This part stands outside a robot's camera eye and carries the motor that raises the camera. The datum is the motor's output axis.

On the outer face sits a 0.13 kg gearbox with a Ø8 mm boss on the axis and two M3 screws, 47.6 mm apart and 12.7 mm above it. The eye's base holds it by two M3 screws, 44 mm apart and 28.5 mm below, and has a tongue 29.8 mm wide from 24 to 33 mm below. A fixed platform lies 34 mm below. On the inner side a Ø3 mm pin, 12 mm below the axis and ending 2.8 mm inside the outer face, swings with the camera and must stop at ±31°. A home sensor goes 17 mm from the axis, 35° below the forward direction, with M2 screws 14 mm apart along that radius. Peak torque is 0.3 N·m. Two a year, left and right.

A left and a right would mean two programs for two parts. Instead, the plate is symmetrical and has the sensor's holes on both sides, so the same piece turned round serves either eye.

It is milled from 6 mm 6061-T6, 56 mm wide and 56 mm high. The width leaves 2.7 mm of metal outside the gearbox threads. The lower edge stays 1 mm above the platform.

A 30 mm notch fits over the base's tongue with 0.1 mm a side, so the tongue guides the plate on but leaves its height free. The two base screws set the position, as their countersunk heads centre themselves; their seats are therefore cut in one clamping with the hole for the gearbox's boss. The notch runs 6 mm above the tongue, which keeps its 3.5 mm corner radii clear of it.

The stop is an arc groove in the inner face, 4 mm wide and 3.5 mm deep. The pin takes 0.3/0.012 = 25 N at its ends. The groove leaves 2.5 mm of plate behind it. The base screws are countersunk, so their heads lie flush in the outer face.

The model, in OpenSCAD:

```openscad
// Eye upright.
//
// The motor's output axis runs along y, at x = 0 and z = 24. The outer face is y = -37.5, the inner face y = -31.5, and +z is up.

$fn = 96;
eps = 0.01;

CLEAR = 3.4;  // clearance hole of an M3 screw
SUNK_HEAD = 2.24;  // ISO 10642 head over the thread's diameter
LEAD = 0.4;  // lead-in of the hole for the gearbox's boss
PLATE = 6;  // thickness of the plate
EYE_STOP_D = 3;
GROOVE_PLAY = 1;  // a stop pin's groove is so much wider than the pin
ELEVATION_RANGE = 30;
ELEVATION_OVERRUN = 1;
SWITCH_HOLES = 14;
PLATFORM_Z = -10;
PLATFORM_Y = 70;
EYE_Y = 32.5;
EYE_Z = 24;
EYE_HALF = 28;
OVOID_EARS = [for (s = [-1, 1]) [s * 23.8, 12.7]];  // the standard ovoid gearbox face
OVOID_BOSS_D = 8;
UPRIGHT_OUT = PLATFORM_Y - EYE_Y;
UPRIGHT_TOP = 47;
NOTCH_X = 15;
NOTCH_Z = 6;
UPRIGHT_IN = UPRIGHT_OUT - PLATE;
EYE_FOOT = PLATFORM_Z + 1;
EYE_BASE_Z = 0;
EYE_SCREW_Z = (EYE_FOOT + EYE_BASE_Z) / 2;
ELEVATION_STOP_R = 12;
EYE_GROOVE_DEPTH = 3.5;
FLAG_R = 17;
SWITCH_ANGLE = -35;
TOP_R = 3;
NOTCH_R = 3.5;

function polar(r, angle) = [r * cos(angle), r * sin(angle)];

// A hole through the plate, down from its outer face at z = 0.
module bore(d, lead = 0) {
    translate([0, 0, -PLATE - eps])
        cylinder(d = d, h = PLATE + 2 * eps);
    if (lead > 0)
        translate([0, 0, -lead])
            cylinder(r1 = d / 2, r2 = d / 2 + lead + eps, h = lead + eps);
}

module countersunk(size) {
    bore(CLEAR, (SUNK_HEAD * size - CLEAR) / 2);
}

// A rectangle from z = low to z = high with its two upper corners rounded.
module round_topped(half, low, high, r) {
    hull() {
        translate([-half, low])
            square([2 * half, high - r - low]);
        for (s = [-1, 1])
            translate([s * (half - r), high - r])
                circle(r);
    }
}

module side() {
    difference() {
        round_topped(EYE_HALF, EYE_FOOT, UPRIGHT_TOP, TOP_R);
        round_topped(NOTCH_X, EYE_FOOT - 1, NOTCH_Z, NOTCH_R);
    }
}

// The arc in which a pin at radius r swings so many degrees to each side of the middle.
module stop_groove(r, pin_d, middle, swing) {
    half = swing - GROOVE_PLAY / 2 / r * 180 / PI;
    w = (pin_d + GROOVE_PLAY) / 2;
    from = middle - half;
    to = middle + half;
    n = 32;
    polygon(concat(
        [for (i = [1 : n - 1]) polar(r + w, from + (to - from) * i / n)],
        [for (i = [0 : 48]) polar(r, to) + polar(w, to + 180 * i / 48)],
        [for (i = [1 : n - 1]) polar(r - w, to - (to - from) * i / n)],
        [for (i = [0 : 48]) polar(r, from) + polar(w, from + 180 + 180 * i / 48)]
    ));
}

// Drawn lying down, with the outer face on top.
module upright() {
    difference() {
        translate([0, 0, UPRIGHT_IN])
            linear_extrude(PLATE)
                side();

        translate([0, EYE_Z, UPRIGHT_OUT]) {
            bore(OVOID_BOSS_D, LEAD);
            for (p = OVOID_EARS)
                translate(p)
                    bore(3);

            // elevation switches
            for (m = [0, 1], s = [-1, 1])
                mirror([m, 0, 0])
                    rotate(SWITCH_ANGLE)
                        translate([FLAG_R + s * SWITCH_HOLES / 2, 0, 0])
                            bore(2);
        }

        for (s = [-1, 1])
            translate([s * 22, EYE_SCREW_Z, UPRIGHT_OUT])
                countersunk(3);

        translate([0, EYE_Z, UPRIGHT_IN - eps])
            linear_extrude(EYE_GROOVE_DEPTH + eps)
                stop_groove(ELEVATION_STOP_R, EYE_STOP_D, -90, ELEVATION_RANGE + ELEVATION_OVERRUN);
    }
}

rotate([90, 0, 0])
    upright();
```
